- A therapist steadies the patient by two grips on the back of a walking exoskeleton. This part ties both grips to the torso frame at one height; there are two per machine, 200 a year.
- Datum: middle of the part, halfway between the frame's flanges.
- Frame: two upright 3 mm sheet flanges, inner faces 178 mm apart, each with a 5.5 mm hole on the part's axis.
- Grips: 14 mm rods, square to the part, 68 mm either side of the middle, with M6 threads in their ends.
- A printed cover leaves gaps 17 mm high for the part beside each flange.
- Load: up to 500 N, pulling back on one grip end.
- Grips and cover should come off together for service. Indoor use.

A straight bar between the flanges does this job, so I saw it from 15 × 12 mm flat bar in 6061 and drill and tap it in a jig. No milling is needed, which suits the cost of a plain part. It is anodised.

The length is 178 mm, to fill the gap between the flanges. An M5 thread 11 mm deep in each end takes a screw through the flange. With those screws out, the bar leaves with its grips.

Each grip is held by an M6 screw through a 6.6 mm hole, 21 mm from the end. With 500 N on one of them the nearer flange carries 441 N, so the bending moment is 441 × 21 = 9.3 N m. At the hole 8.4 × 12 mm of section remains, and the stress is 46 MPa, far below the alloy's yield. The 15 mm height passes the cover's gap with 1 mm above and below.

The model, in CadQuery:

```python
"""Cross bar. Carries the handles between the frame's flanges, so that they come off with the rear cover."""

import math
import cadquery as cq

FRAME_T = 3
FRAME_Y = 92
HANDLE_Y = 68
BAR_T = 12
BAR_H = 15
BAR_L = 2 * (FRAME_Y - FRAME_T)
PITCH = {3: 0.5, 4: 0.7, 5: 0.8, 6: 1, 8: 1.25, 18: 1}


def tapped(y, d, thread):
    """A tapped hole along +Y from its mouth at y, threaded so deep, with a drilled tip."""
    r = d / 2
    core = r - PITCH[d] / 2
    depth = thread + 2.5 * PITCH[d]
    tip = core * math.tan(math.radians(20))
    profile = [
        (0, y),
        (r, y),
        (r, y + thread),
        (core, y + thread),
        (core, y + depth),
        (0, y + depth + tip),
    ]
    return cq.Workplane("XY").polyline(profile).close().revolve(360, (0, 0, 0), (0, 1, 0))


end_hole = tapped(-BAR_L / 2, 5, 11)

result = (
    cq.Workplane("XY")
    .box(BAR_T, BAR_L, BAR_H)
    .faces(">X")
    .workplane(origin=(0, 0, 0))
    .pushPoints([(-HANDLE_Y, 0), (HANDLE_Y, 0)])
    .hole(6.6)
    .cut(end_hole)
    .cut(end_hole.mirror("XZ"))
)
```
